The skin of a heated shaker cabinet comes in two halves that meet along the roof's middle. Design the hinge-side half. Datum: middle (x outward), rear face (y forward), lower edge (z up).

- Bottom pan and deck: reach x 308.5.
- Rear panel: reaches x 293, front of y 1.5.
- Sill: ends at x 265.
- Chamber liner: wall at x 261.5; 4.2 mm tapping screws in front at x 273, z 370 and 730, and x 150, z 877.
- Hinges, on y 620: M5 at x 298, z 264, 360, 740, 836.
- Console: tapping screws at x 298, z 45 and 155.
- Stacking rail, on z 914: tapping screws at x 290, y 110 and 510. It carries 350 N each at x 277, y 32 and 588.
- Rear openings, M3 screws: inlet 26 × 42 (x 290, z 54; pitch 52 upright), selector 17 × 26 (x 290, z 107; 35 upright), logger 20.5 × 11.4 (x 288, z 149.5; 25 level).
- 400 yearly.

With the seam in the roof, each half is an L with narrow flanges. One piece would be a U with walls 914 mm deep, and the first wall would foul the press brake while the second was folded. I laser-cut and fold 1.5 mm DC01, weld the halves together and powder coat the cabinet.

The openings set the rear flange. At 41 mm it leaves 7 mm outside the inlet's opening and 8 mm inside. The front flange is 45 mm wide: it stops 3.5 mm short of the liner's wall and gives the liner screws 8 mm to the edge. The roof has flanges of the same widths, which meet the upright ones in a mitre with a 0.5 mm gap.

Tapping screws get 3.3 mm pilot holes. The hinges get 5.5 mm clearance holes, because 1.5 mm of sheet holds under two turns of M5; their threads belong in plates behind.

The upper cabinet's load is light for the wall: 2 × 350 / (620 × 1.5) = 0.75 MPa. The roof's bending, 33 mm inside the wall, is to be tested.

CAD program (FreeCAD, mm):

```python
"""Left shell, as seen from the rear. One side and half the top, with mitred flanges at the rear and the front.

Here x is negative outward, and z counts from the floor: the shell's lower edge is at z 40.
"""

import FreeCAD as App
import Part
from FreeCAD import Vector

UP = Vector(0, 0, 1)
FRONT = Vector(0, 1, 0)
SIDES = (-1, 1)
HALF, DEPTH, BOTTOM, TOP = 310, 620, 40, 954
T = 1.5
STAINLESS = 1
REAR_LIP, FRONT_LIP = 41, 45
PILOT = 3.3
CLINCH_HOLE = 6.4
RAIL_X = 263
RAIL_W = 46
RAIL_T = 2
RAIL_PAD = 3
RAIL_HOLES = [(RAIL_W / 2 + 4, s * 200, 0) for s in SIDES]
PORT_X, INLET_Z, SELECTOR_Z, RECORDER_Z = -290, 94, 147, 189.5
INLET, SELECTOR, RECORDER = (26, 42, 52), (17, 26, 35), (20.5, 11.4, 25)  # width, height, screw pitch; the last takes a DE-9 plug
FLOOR = 275
CEILING = 905
MID = (FLOOR + CEILING) / 2
SEAL_HALF = 284
SEAL_HIGH = 338
GASKET_W = 22
SEAL_Y = DEPTH + STAINLESS
SEAL_X, SEAL_Z = SEAL_HALF - GASKET_W / 2, SEAL_HIGH - GASKET_W / 2
LINER_SCREWS = [(s * x, SEAL_Y, MID + u * z) for x, z in ((SEAL_X, 180), (150, SEAL_Z)) for s in SIDES for u in SIDES]
EDGE_X = 298
HINGE_Z = (MID - 238, MID + 238)
LEAF_PITCH = 96
HINGE_SCREWS = [(-EDGE_X, DEPTH, z + s * LEAF_PITCH / 2) for z in HINGE_Z for s in SIDES]
PIVOT_Z = 652
STRIKE_HOLES = (-22, -64)
STRIKE_SCREWS = [(EDGE_X, DEPTH, PIVOT_Z + z) for z in STRIKE_HOLES]
CONSOLE_SCREWS = [(s * EDGE_X, DEPTH + T, z) for s in SIDES for z in (85, 195)]


def holes(d, points, way=UP, reach=12):
    """Holes that reach to both sides of their points."""
    return [Part.makeCylinder(d / 2, 2 * reach, Vector(*p) - way * reach, way) for p in points]


def bent(points, t, way):
    """A bent sheet whose middle runs through the points, extruded along a way. The bends are square and turn the same way, with an inside radius of t."""
    points = [Vector(*p) for p in points]
    runs = [(q - p).normalize() for p, q in zip(points, points[1:])]
    sides, starts, ends = [], [], []
    for r in (t, 2 * t):
        shift = r - 1.5 * t
        here = points[0] - runs[1] * shift
        starts.append(here)
        edges = []
        for corner, a, b in zip(points[1:], runs, runs[1:]):
            centre = corner + (b - a) * (1.5 * t)
            first, last = centre - b * r, centre + a * r
            middle = centre + (a - b).normalize() * r
            edges.append(Part.LineSegment(here, first).toShape())
            edges.append(Part.Arc(first, middle, last).toShape())
            here = last
        ends.append(points[-1] + runs[-2] * shift)
        edges.append(Part.LineSegment(here, ends[-1]).toShape())
        sides.append(edges)
    inside, outside = sides
    start, end = Part.LineSegment(*starts).toShape(), Part.LineSegment(*ends).toShape()
    return Part.Face(Part.Wire(inside + [end] + outside[::-1] + [start])).extrude(way)


def slot(x, z, length, width, y, depth):
    """A slot along x, centred on x and z, that runs toward the front from y."""
    r = width / 2
    a, b = x - length / 2 + r, x + length / 2 - r
    edges = [
        Part.LineSegment(Vector(a, y, z - r), Vector(b, y, z - r)).toShape(),
        Part.Arc(Vector(b, y, z - r), Vector(b + r, y, z), Vector(b, y, z + r)).toShape(),
        Part.LineSegment(Vector(b, y, z + r), Vector(a, y, z + r)).toShape(),
        Part.Arc(Vector(a, y, z + r), Vector(a - r, y, z), Vector(a, y, z - r)).toShape(),
    ]
    return Part.Face(Part.Wire(edges)).extrude(Vector(0, depth, 0))


RAIL_SCREWS = [(s * (RAIL_X + x), DEPTH / 2 + s * y, TOP + RAIL_PAD + RAIL_T + z) for s in SIDES for x, y, z in RAIL_HOLES]
PORT_SCREWS = [(PORT_X, 0, z + s * port[2] / 2) for z, port in ((INLET_Z, INLET), (SELECTOR_Z, SELECTOR)) for s in SIDES]
s = -1

# A welded seam parts the top so that the brake can fold each half
x, z = s * (HALF - T / 2), TOP - T / 2
rear, front = T / 2, DEPTH - T / 2
side = bent([(s * (HALF - REAR_LIP), rear, BOTTOM), (x, rear, BOTTOM), (x, front, BOTTOM), (s * (HALF - FRONT_LIP), front, BOTTOM)], T, Vector(0, 0, TOP - 2 * T - BOTTOM))
top = bent([(0, rear, TOP - REAR_LIP), (0, rear, z), (0, front, z), (0, front, TOP - FRONT_LIP)], T, Vector(s * (HALF - 2 * T), 0, 0))
corner = bent([(x, 2 * T, BOTTOM), (x, 2 * T, z), (0, 2 * T, z)], T, Vector(0, DEPTH - 4 * T, 0))
part = side.fuse([top, corner]).removeSplitter()

cuts = []
for y in (0, DEPTH):
    mitre = Part.makeBox(80, 2 * T, 0.5, Vector(-40, -T, -0.25))
    mitre.Placement = App.Placement(Vector(s * (HALF - 27), y, TOP - 27), App.Rotation(Vector(0, 1, 0), -s * 45))
    cuts.append(mitre)
cuts += holes(PILOT, LINER_SCREWS + CONSOLE_SCREWS, FRONT)
cuts += holes(PILOT, RAIL_SCREWS)
cuts += holes(5.5, HINGE_SCREWS, FRONT)
cuts += holes(CLINCH_HOLE, STRIKE_SCREWS, FRONT)
cuts += holes(3.4, PORT_SCREWS, FRONT)
cuts.append(slot(PORT_X + 2, RECORDER_Z, RECORDER[2] + 3.2, 3.2, -5, 10))
for x, z, (width, height, _) in ((PORT_X, INLET_Z, INLET), (PORT_X, SELECTOR_Z, SELECTOR), (PORT_X + 2, RECORDER_Z, RECORDER)):
    cuts.append(Part.makeBox(width, 10, height, Vector(x - width / 2, -5, z - height / 2)))

result = part.cut(cuts).removeSplitter()
Part.show(result)
```
